Wanted: a small hose connection, 400 a year, two in each disinfection robot. One takes liquid out of the tank's floor, the other lets it into the basin's lid below.

Both walls are polypropylene, 4 mm thick at the tank and 10 mm at the lid, each with a plain 10 mm hole and a flat face round it at least 30 mm across. The hose is fluororubber, 4 mm bore and 6 mm outside, with a spring clip 4 mm wide. It leaves square to the wall and starts to bend 12 mm from the face, so the connection must end before that.

A pump draws 100 ml/min. The pressure is only the tank's own head, about 0.02 bar, but the joint to the wall must stay tight for the robot's life in dilute hypochlorous acid. Nobody will undo it.

Since the joint is never opened, I weld it, and that settles the material: polypropylene, like both walls. The part is round, so it can be spin-welded, and it is turned from rod in one chucking and parted off.

A pilot of 9.9 mm, 3 long, centres it in the 10 mm hole. The flange, 18 across and 2 thick, gives a weld face 4 mm wide all round.

The tail is 4.4 mm thick with one ridge of 4.9, which stretches the hose by just over a fifth. Between flange and ridge are 5 mm, enough for the 4 mm clip. The tip tapers to 4.2 to start the hose, and ends 11 mm from the wall, before the bend begins.

A 2.5 mm bore leaves nearly 1 mm of wall in the tail. At 100 ml/min the liquid runs at 1.67 ml/s / 4.9 mm² = 0.34 m/s, so the bore hardly resists it.

The model, in build123d:

```python
"""Hose spud."""

from functools import cache
from build123d import *

SPUD_HOLE, SPUD_FLANGE, SPUD_FLANGE_T, SPUD_PILOT, BARB_D, BARB_RIDGE, BARB_L, BARB_BORE = 10, 18, 2, 3, 4.4, 4.9, 9, 2.5


def turned(*profile, arc=360):
    """A solid of revolution from (radius, height) corners; a third number rounds that corner."""
    with BuildPart() as part:
        with BuildSketch(Plane.XZ) as section:
            Polygon(*[p[:2] for p in profile], align=None)
            for r, z, radius in [p for p in profile if len(p) == 3]:
                fillet(section.vertices().sort_by_distance((r, z, 0))[0], radius)
        revolve(axis=Axis.Z, revolution_arc=arc)
    return part.part


SPUD_TIP, SPUD_FIT = SPUD_FLANGE_T + BARB_L, SPUD_HOLE / 2 - 0.05
SPUD_PROFILE = [(BARB_BORE / 2, -SPUD_PILOT), (SPUD_FIT, -SPUD_PILOT), (SPUD_FIT, 0), (SPUD_FLANGE / 2, 0), (SPUD_FLANGE / 2, SPUD_FLANGE_T), (BARB_D / 2, SPUD_FLANGE_T),
                (BARB_D / 2, SPUD_TIP - 4), (BARB_RIDGE / 2, SPUD_TIP - 4), (BARB_RIDGE / 2, SPUD_TIP - 3.5), (BARB_D / 2 - 0.1, SPUD_TIP), (BARB_BORE / 2, SPUD_TIP)]


@cache
def make_hose_spud():
    """Spin-welded in its hole at z = 0; the barb takes a 4 mm hose."""
    return turned(*SPUD_PROFILE)


result = make_hose_spud()
```
